The palm of a robotic hand is a pair of thin plates with bearings in both. Spacers between them keep the plates parallel at a fixed distance.
- Distance between the plates' inner faces: 17 mm.
- Each plate is 1.5 mm thick and is held to each spacer by one M2 x 5 countersunk screw on the spacer's axis.
- Either plate must come off while the other stays on.
- One of the spacers passes through a round hole, 5.5 mm in diameter, in a circuit board.
- The load is the screws' clamping force and light handling of the hand.
- Dry, indoors; 20 a year.

A plain round spacer is enough, turned from 6061-T6 bar and faced to 17 mm. Its ends set how parallel the plates and their bearings lie.

The diameter is 4.5 mm. That leaves 1.25 mm of metal round an M2 thread and 0.5 mm of air all round in the board's hole.

The two ends are tapped separately, so one plate can come off while the other stays fixed. A 5 mm screw reaches 5 - 1.5 = 3.5 mm into the spacer. The thread is 4.5 mm deep, with another 0.8 mm of drilled room for the tap, so the screw clamps before it bottoms. About 6.4 mm of the middle stays solid. Both rims have a 0.15 mm chamfer, so that no burr keeps a plate off its face.

The model, in OpenSCAD:

```openscad
// Post.

$fn = 96;

pitch = 0.4;  // M2
lead_in = 0.15;
palm_half = 8.5;
post_d = 4.5;
post_thread = 4.5;
eps = 0.01;

r = post_d / 2;
h = 2 * palm_half;

// A round hole from the origin up along z.
module hole(d, depth) {
    translate([0, 0, -eps])
        cylinder(d = d, h = depth + eps);
}

// A blind thread, with the tap drill's room under it.
module tapped(size, depth) {
    hole(size, depth);
    hole(size - pitch, depth + 2 * pitch);
}

difference() {
    rotate_extrude()
        polygon([
            [0, 0],
            [r - lead_in, 0],
            [r, lead_in],
            [r, h - lead_in],
            [r - lead_in, h],
            [0, h]
        ]);
    tapped(2, post_thread);
    translate([0, 0, h])
        mirror([0, 0, 1])
            tapped(2, post_thread);
}
```
